- Hinge pin for a light link at the ankle of a worn seat.
- Datum: the fork's outer face, where the pin enters.
- The fork's near wall is 4.3 mm thick. Then comes a 10.8 mm gap, which holds the link's eye, 10.4 mm wide with a 5.25 mm bore.
- The hole in both walls is 5.1 mm across. It is blind and ends at 18.5 mm, so nothing can be fitted at the far end.
- A channel 9.8 mm wide, open to the front, crosses the hole from 3.3 mm depth into the gap.
- Load: about 8 N in walking, plus knocks. The link swings on the pin at each step.
- It must stay in when shaken, yet come out with hand tools.
- Sweat and floor damp.
- Make 40,000 a year.

Since the far end is closed, the pin has to be held near its head. The channel in the near wall allows that: an E-clip enters from the front and sits in a groove there.

- **Groove:** 4 mm across, starting 3.4 mm under the head. This leaves 0.1 mm between the clip and the wall that stops it.
- **Shank:** 5 mm across, a slip fit in the 5.1 mm holes. It is 18.1 mm long, so it bears in the far wall and stays 0.4 mm short of the hole's end. A 0.4 mm chamfer leads it in.
- **Head:** 8 mm across and 1.5 mm high. Its underside is bevelled at the rim, so a blade can get under it and draw the pin once the clip is off.

The load is light, so soft C10C steel is strong enough. Bare, it would rust in sweat and floor damp and could stick in its holes, so the finished pin must be plated with 8 µm of zinc-nickel. That makes the shank 5.016 mm across, which still slips into the 5.1 mm holes. At 40,000 a year the pin is cold headed and its groove rolled, with no turning.

The model, in FreeCAD:

```python
"""Long pin."""

import FreeCAD as App
import Part
from FreeCAD import Vector

LEAD_IN = 0.4
LONG_PIN = (5, 18.1, 8, 1.5)
PIN_CLIP = (4, 9, 0.7, 3.34)
CLIP_PLAY = 0.1
CLIP_WALL = 3.3  # a pin that ends blind has its clip in a channel inside the fork, this far from its head

BLIND_CLIP_AT = CLIP_WALL + CLIP_PLAY


def pin_profile(d, length, head_d, head_h):
    """Half section (r, z), the head bearing at z = 0. A blade gets under the head's bevel to draw the pin."""
    r, rim, bevel = d / 2, head_d / 2, head_h / 3
    return [(0, head_h), (rim - bevel, head_h), (rim, head_h - bevel), (rim, bevel), (rim - bevel, 0), (r, 0), (r, LEAD_IN - length), (r - LEAD_IN, -length), (0, -length)]


def headed_pin(sizes):
    points = [Vector(r, 0, z) for r, z in pin_profile(*sizes)]
    face = Part.Face(Part.makePolygon(points + points[:1]))
    return face.revolve(Vector(0, 0, 0), Vector(0, 0, 1), 360)


def clip_groove(clip, at):
    """Diameter, far wall and width of the groove for a clip that lies so far from the pin's head."""
    width = clip[2] + 0.05
    return clip[0], -at - width, width


def ring(bore, outside, height):
    return Part.makeCylinder(outside / 2, height).cut(Part.makeCylinder(bore / 2, height))


sizes = LONG_PIN
clip = PIN_CLIP
at = BLIND_CLIP_AT

d, far, width = clip_groove(clip, at)
pin = headed_pin(sizes)
pin = pin.cut(ring(d, sizes[2], width).translated(Vector(0, 0, far)))

result = pin
Part.show(result)
```
